Someone must be able to change a robot's encoder batteries while the 400 V side of its terminal box stays shut. This cover closes the battery room and carries the battery board on its inside. From the middle line of the partition, the room's rim ends 118 mm to the right and 71 mm above and below the centre. The neighbouring lid stops 0.5 mm short of that line. M5 threads in the rim lie 44 and 108 mm from the line, 61 mm above and below centre. The board measures 100 x 70 mm and is centred 60 mm from the line; its holes are 90 x 60 mm apart and take M3 standoffs, 4.2 mm across and 10 long. A 2 mm rubber gasket must be squeezed to 1.6 against cardboard dust. Fifty are needed each year.

With the board fixed to the cover, one lift brings the cells out into the open, and nobody reaches into the box. The cover is a flat plate, 117.5 x 142 mm, that follows the rim and leaves a 1 mm gap to the other lid, so either comes off alone.

It is laser-cut from 4 mm S235. The longest side between screws is 122 mm, and the edge on the partition has no screws of its own: it overhangs the nearest ones by 43.5 mm. The plate has to stay flat in both places to keep the gasket squeezed. Four 5.5 mm holes clear the M5 screws.

Four 4.2 mm holes are reamed, because the standoffs are pressed in. These go through the full plate, so 6 mm of each stands out behind and keeps the board's solder side off the steel. The standoffs are threaded right through, but the board's M3 x 6 screws shut them: beyond the 1.6 mm board each fills 4.4 mm of thread, and its thread locker keeps the dust out. White paint protects the plate; the fitted holes are masked.

The part in build123d (millimetres):

```python
"""Battery hatch. The origin is the middle of the whole box, 128 mm to the left of the partition's middle line; z = 0 is the face on the gasket."""

from build123d import *

CLEAR = {3: 3.4, 4: 4.5, 5: 5.5, 6: 6.6, 8: 9, 10: 11, 12: 13.5, 16: 17.5, 20: 22}


def corners(x, y, centre=(0, 0)):
    return [(centre[0] + i * x, centre[1] + j * y) for i, j in ((1, 1), (-1, 1), (-1, -1), (1, -1))]


def shifted(points, by):
    return [(x + by[0], y + by[1]) for x, y in points]


BOX = (496, 146, 100)
LID_T = 4
LID_INSET = 2
LID_GAP = 1
PARTITION = (128, 12)
LID_ROW, LID_COLUMNS, HATCH_COLUMNS = 61, (-236, -118, 0, 118), (172, 236)
LID_SCREWS, HATCH_SCREWS = [[(x, side * LID_ROW) for x in columns for side in (1, -1)] for columns in (LID_COLUMNS, HATCH_COLUMNS)]
BOARD_AT = (188, 0)
BOARD_HOLES = corners(45, 30)
STANDOFF = (4.2, 10)
UP = (Align.CENTER, Align.CENTER, Align.MIN)


def disc(d, z0, z1, at=((0, 0),), mode=Mode.ADD, plane=Plane.XY):
    with Locations(*[plane.location * Pos(x, y, min(z0, z1)) for x, y in at]):
        Cylinder(d / 2, abs(z1 - z0), align=UP, mode=mode)


def bore(d, z0, z1, at=((0, 0),), plane=Plane.XY):
    disc(d, z0, z1, at, Mode.SUBTRACT, plane)


def lid_outline(side=0):
    """The whole rim's, or the part to the left (-1) or the right (1) of the partition."""
    with BuildSketch() as outline:
        RectangleRounded(BOX[0] - 2 * LID_INSET, BOX[1] - 2 * LID_INSET, 8)
        if side:
            split(bisect_by=Plane.YZ.offset(PARTITION[0] + side * LID_GAP / 2), keep=Keep.TOP if side > 0 else Keep.BOTTOM)
    return outline.sketch


with BuildPart() as plate:
    extrude(lid_outline(1), LID_T, dir=(0, 0, 1))
    bore(CLEAR[5], 0, LID_T, HATCH_SCREWS)
    bore(STANDOFF[0], 0, LID_T, shifted(BOARD_HOLES, BOARD_AT))

result = plate.part
```
